- One of a pair that lets a small drone camera tilt by hand and then keeps it at the chosen angle.
- It fits a 4.0 mm round hole in the camera case's side wall, 1.1 mm thick. The case is split through the middle of the hole and closes around the part.
- A fixed 2.4 mm pin, 3.9 mm long, enters from outside along the hole's axis. The arm that carries the pin is 2.2 mm from the wall.
- Inside the case, ribs leave 5.5 mm across the hole.
- The camera assembly weighs 7 g, with its centre of mass within 10 mm of the axis. The pair must hold at least 2 mN m and still turn under a finger.
- Motor vibration, crashes, -10 to 40 °C. 100,000 a year.

Friction has to replace a clamp here, so the part is a rubber grommet squeezed between pin and case. Silicone keeps its spring over the whole temperature range and damps some of the vibration.

The bore is 2.1 mm on a 2.4 mm pin, and the waist is 4.2 mm in a 4.0 mm hole. The rubber between them goes from 1.05 to 0.8 mm thick, squeezed by about a quarter. I estimate 5 to 15 mN m for the pair, to be tested; gravity asks for only 0.7.

The outer flange is 6.0 mm across and 2.2 thick, which fills the gap to the arm and centres the camera. The inner flange is 5.4 mm, to pass between the ribs, and 1.0 thick. The bore's outer edge is rounded for the pin. It is compression moulded, with two slides closing round the waist.

The model, in FreeCAD:

```python
"""Pivot bush."""

import math

import FreeCAD as App
import Part
from FreeCAD import Vector

PIN_D = 2.4
CASE_WALL = 1.1
BUSH_D, BUSH_OUT = 6.0, 2.2
WAIST_D, BUSH_IN, BUSH_SQUEEZE = 4.2, 1.0, 0.3


def make_bush():
    """A grommet along z; z = 0 is the case's outer face."""
    r, waist, bore, inside = BUSH_D / 2, WAIST_D / 2, (PIN_D - BUSH_SQUEEZE) / 2, -CASE_WALL - BUSH_IN
    rounding = 0.5
    shoulder = BUSH_OUT - rounding
    mid = rounding * (1 - math.sqrt(0.5))

    side = Part.makePolygon([
        Vector(bore, 0, shoulder),
        Vector(bore, 0, inside),
        Vector(r - 0.3, 0, inside),
        Vector(r - 0.3, 0, -CASE_WALL),
        Vector(waist, 0, -CASE_WALL),
        Vector(waist, 0, 0),
        Vector(r, 0, 0),
        Vector(r, 0, shoulder),
    ])
    # rounded outer end
    outer_start, outer_end = Vector(r, 0, shoulder), Vector(r - rounding, 0, BUSH_OUT)
    bore_start, bore_end = Vector(bore + rounding, 0, BUSH_OUT), Vector(bore, 0, shoulder)
    top = [
        Part.Arc(outer_start, Vector(r - mid, 0, BUSH_OUT - mid), outer_end).toShape(),
        Part.LineSegment(outer_end, bore_start).toShape(),
        Part.Arc(bore_start, Vector(bore + mid, 0, BUSH_OUT - mid), bore_end).toShape(),
    ]
    profile = Part.Face(Part.Wire(side.Edges + top))
    return profile.revolve(Vector(0, 0, 0), Vector(0, 0, 1), 360)


result = make_bush()
Part.show(result)
```
